In a wire cutter, a crank pushes two blade slides apart through short links. This part joins a link to its slide. Sizes are in mm from the axis of the link's pin; "outward" means away from the crank.

- Link: 5 thick, with eyes 10 across, on a pin of 5 × 20. It leans by up to 20°, towards one slide and away from the other.
- Slide: its seat is a cross groove 1 deep, with the floor 18 from the pin. It runs from 5 on the crank's side to 9 outward. Two holes for M4 screws stand 13 apart at the pin's height, and the screws reach up to 8.3 past the floor.
- The link pushes outward with 700 N at each cut.
- The crank's disc comes within 7 of the pin.
- More than 7.5 outward, a guard leaves only 5 free in front of the groove's floor.
- Oiled every 8 running hours.
- Two a machine, 1,000 a year.

The link pushes 18 mm out from the slide, so every cut tries to tip this lug off its seat with 700 × 18 = 12.6 N·m. A heel extends the foot to 9 mm on the outward side, where that push presses it down. The two M4 screws then hold 12,600 / 9 / 2 = 700 N each; with the foot ending at 5 mm it would be 1,260 N. A link that leans away from its slide adds up to 130 N. The heel is 3 mm thick and clears the guard by 2 mm. The crank's side needs none, and there the body ends 2 mm from the disc.

The foot sits in the slide's groove, which takes the 700 N itself, so the screws only clamp.

The body is 22 mm wide, with a 5.2 mm fork for the link. The pin is pressed into a 4.98 mm bore through both cheeks. I ream that bore in the solid and saw the fork afterwards, so the two halves line up. C45, milled from flat bar, is ample: near the foot it bends to about 30 MPa.

CAD program (CadQuery, mm):

```python
"""Slide lug. Fork for a link, about its wrist pin; the heel keeps its foot shut under the cut"""

import cadquery as cq

PITCH = {3: 0.5, 4: 0.7, 5: 0.8, 6: 1}
SLIP = 0.02
PIN_FIT = 0.02
LEAD_IN = 0.3
CRANK_AT = (17, 64)
PIN_D = 5
LUG_W = 22
LUG_H = 10
LUG_KEY = 1
LUG_SCREW_Y = 6.5
FORK_W = 5.2
FORK_DEPTH = 9
LUG_HEEL, LUG_HEEL_T, LUG_HEEL_R = 9, 3, 3.5  # from the wrist pin, on the side that the cut presses down


def tap(plane, points, d, depth):
    """Blind threads, with the tap drill two pitches deeper."""
    thread = plane.pushPoints(points).circle(d / 2).extrude(depth)
    drill = plane.pushPoints(points).circle((d - PITCH[d]) / 2).extrude(depth + 2 * PITCH[d])
    return thread.union(drill)


foot, half = -CRANK_AT[0] - LUG_KEY, (LUG_H - SLIP) / 2
heel = [(foot + LUG_HEEL_T, half), (foot + LUG_HEEL_T, LUG_HEEL), (foot, LUG_HEEL)]

part = (
    cq.Workplane("XZ")
    .polyline([(foot, -half), (half, -half), (half, half), *heel])
    .close()
    .extrude(LUG_W / 2, both=True)
)
part = part.edges("|Y and >X").fillet(4.5)
part = part.edges(cq.selectors.NearestToPointSelector((foot + LUG_HEEL_T, 0, half))).fillet(LUG_HEEL_R)

fork = cq.Workplane("XY").box(FORK_DEPTH + LUG_H, FORK_W, 2 * LUG_H).translate(((LUG_H - FORK_DEPTH) / 2, 0, 0))
part = part.cut(fork)

# Reamed through, with a lead-in at each end
part = part.cut(cq.Workplane("XZ").circle((PIN_D - PIN_FIT) / 2).extrude(LUG_W / 2, both=True))
part = part.faces("<Y or >Y").edges("%CIRCLE").edges(cq.selectors.RadiusNthSelector(0)).chamfer(LEAD_IN)

screws = [(side * LUG_SCREW_Y, 0) for side in (-1, 1)]
part = part.cut(tap(cq.Workplane("YZ", origin=(foot, 0, 0)), screws, 4, 9.5))

result = part
```
